On the front of our placement head, a valve block and a circuit board need something to sit on. Take x from the head's middle and z from the floor.

The head offers two vertical faces, x = 88 to 96 on each side, up to z = 1,340, with M3 threads at x = ±92 and z = 1,166, 1,211 and 1,332. The valve block is 196 wide, covers z = 1,160 to 1,216, and is screwed through into the lower four threads. The board is 172 x 70 mm, with holes at x = −81, 0 and 81, z = 1,275 and 1,320. It needs 8 mm of air behind it. Spindle fittings just below rise to z = 1,145.

The head accelerates at up to 12 m/s² and brakes at 15 m/s² in a quick stop, and the populated board weighs about 0.1 kg. Every gram rides along. 150 a year.

All the faces lie in one plane, so a flat plate does it: 2 mm steel, laser cut, with no bends. It is 196 mm wide like the valve block and runs from z = 1,150 to 1,340, which leaves 5 mm above the spindle fittings.

Six 3.4 mm holes match the head's threads. The valve block's screws pass through the lower four, so the plate is clamped there and doesn't carry the block in bending. The board pulls with only 0.1 x 15 = 1.5 N, in a quick stop. It stands on six pressed-in spacers, for which the plate has 4.2 mm holes. As drawn they are 8 mm long and end flush with the plate's back, which leaves 8 - 2 = 6 mm of air, 2 mm too little. They must be 10 mm long instead: 10 - 2 = 8 mm. The plate and its holes stay the same.

Between block and board I cut a window of 130 x 36 mm. It takes about 70 g off the moving head and leaves a full-height strip at each side to join top and bottom.

The model, in OpenSCAD:

```openscad
// Carrier plate.

$fn = 96;

M3_CLEARANCE = 3.4;
STANDOFF_D = 4.2;
CHEEK_X = [88, 96];
CHEEK_FRONT = -10;
CARRIER_Z = [1150, 1340];
CARRIER_T = 2;
MANIFOLD_Z = [1160, 1216];
MANIFOLD_HALF = 98;
MANIFOLD_SCREW_Z = [1166, 1211];
CARRIER_SCREW_Z = 1332;
BOARD_HOLES = [for (x = [-81, 0, 81], y = [-15, 30]) [x, y]];
HEAD_BOARD_Z = 1290;

CHEEK_MID = (CHEEK_X[0] + CHEEK_X[1]) / 2;

function mid(size, centre = 0) = [centre - size / 2, centre + size / 2];

// A rectangle between pairs of coordinates; r rounds its corners.
module oblong(u, v, r) {
    offset(r = r) offset(delta = -r)
        translate([u[0], v[0]])
            square([u[1] - u[0], v[1] - v[0]]);
}

module holes(points, d) {
    for (p = points)
        translate(p) circle(d = d);
}

// Drawn in x and z, extruded towards the front.
translate([0, CHEEK_FRONT, 0])
    rotate([90, 0, 0])
        linear_extrude(CARRIER_T)
            difference() {
                oblong(mid(2 * MANIFOLD_HALF), CARRIER_Z, 4);
                oblong(mid(130), [MANIFOLD_Z[1] + 10, HEAD_BOARD_Z - 28], 8);
                holes([for (x = [-CHEEK_MID, CHEEK_MID],
                            z = concat(MANIFOLD_SCREW_Z, CARRIER_SCREW_Z)) [x, z]],
                      M3_CLEARANCE);
                holes([for (p = BOARD_HOLES) [p[0], HEAD_BOARD_Z + p[1]]], STANDOFF_D);
            }
```
